This part closes the vacuum side of a pressure gauge and carries its sensor and housing. The datum is the end face of the inlet tube, z = 0, with z rising into the housing.

- **Tube:** 316L, 12.7 mm outside, 8.5 mm bore, with a pilot 9.95 mm across and 0.5 mm high.
- **Baffle:** 0.5 mm sheet, 9.7 mm across its tabs, close above the pilot.
- **Sensor port:** a 5.95 mm nipple from z = 3 to 7.5 mm, welded at its lower end; its 7.5 mm shoulder rests at z = 7.5 mm.
- **Shield can:** 40.0 mm bore, standing at z = 6.5 mm, with three M2.5 threads from below on a 45.5 mm circle at 30°, 150° and 270°.
- **Sleeve:** its ledge, 51.4 to 53.0 mm across, also rests at z = 6.5 mm; below that its bore is 53.0 mm.

The housing can be pushed sideways with 150 N at z = 72 mm. All joints to the vacuum must be helium-tight. Quantity: 4,000 a year.

One turned piece of 316L avoids an extra vacuum joint between stub and disc, and welds to the tube without a change of metal.

The stub is 12.7 mm across, like the tube, and 3.5 mm long. From its end I cut three steps: 10 mm to a depth of 1.1 mm for pilot and baffle, 8.5 mm to 3 mm, then 6 mm right through for the nipple. The ring round the 10 mm seat is the thinnest, and sees 150 × 72 / 124 = 87 MPa, about half the 170 MPa at which annealed 316L yields. A 1.2 mm fillet eases the stub into the disc.

The disc is 52.6 mm across, which leaves 0.2 mm all round inside the sleeve, and 3 mm thick. A boss of 39.9 by 1 mm centres the can and lengthens the nipple's passage to z = 7.5 mm. Three countersinks, 5.6 mm wide, let the screw heads lie flush underneath.

CAD program (CadQuery, mm):

```python
"""Base. Here z = 0 is the underside of the disc, 3.5 mm above the brief's datum."""

import math

import cadquery as cq

EDGE = 0.3  # broken edges of turned pieces
TUBE_D = 12.7
TUBE_BORE = 8.5
PILOT_D = 10
PILOT_SOCKET = 0.6
BAFFLE_T = 0.5
BASE_D, BASE_H, BOSS_D, BOSS_H = 52.6, 3, 39.9, 1  # the boss centres the can
STUB_L, STUB_FILLET, BASE_BORE = 3.5, 1.2, 6
BAFFLE_SEAT, CHAMBER = PILOT_SOCKET + BAFFLE_T, 3  # depths in the stub
SCREW_CLEAR = 2.9
SCREW_SINK = 5.6
CAN_SCREWS = (30, 150, 270)
CAN_SCREW_CIRCLE = 45.5


def can_screws(z):
    """The places of the can's screws, on a workplane that faces down."""
    plane = cq.Plane(origin=(0, 0, z), xDir=(1, 0, 0), normal=(0, 0, -1))
    r = CAN_SCREW_CIRCLE / 2
    return cq.Workplane(plane).pushPoints(
        [(r * math.cos(math.radians(a)), -r * math.sin(math.radians(a))) for a in CAN_SCREWS]
    )


base = (
    cq.Workplane("XY")
    .circle(BASE_D / 2)
    .extrude(BASE_H)
    .faces(">Z")
    .workplane()
    .circle(BOSS_D / 2)
    .extrude(BOSS_H)
    .faces("<Z")
    .edges()
    .chamfer(EDGE)
)
base = base.faces("<Z").workplane().circle(TUBE_D / 2).extrude(STUB_L)
base = (
    base.edges("%CIRCLE")
    .edges(cq.selectors.RadiusNthSelector(0))
    .edges(">Z")
    .fillet(STUB_FILLET)
)
base = base.faces("<Z").workplane().cboreHole(BASE_BORE, TUBE_BORE, CHAMBER)
base = base.faces("<Z").workplane().hole(PILOT_D, BAFFLE_SEAT)
base = base.faces(">Z").edges().chamfer(EDGE)

screws = can_screws(0)
base = (
    base.copyWorkplane(screws)
    .pushPoints([screws.plane.toLocalCoords(p.toTuple()[0] and cq.Vector(*p.toTuple()[0])) if isinstance(p, cq.Location) else screws.plane.toLocalCoords(p) for p in screws.vals()])
    .cskHole(SCREW_CLEAR, SCREW_SINK, 90)
) if False else base.copyWorkplane(cq.Workplane(screws.plane)).pushPoints(
    [
        (
            CAN_SCREW_CIRCLE / 2 * math.cos(math.radians(a)),
            -CAN_SCREW_CIRCLE / 2 * math.sin(math.radians(a)),
        )
        for a in CAN_SCREWS
    ]
).cskHole(SCREW_CLEAR, SCREW_SINK, 90)

result = base
```
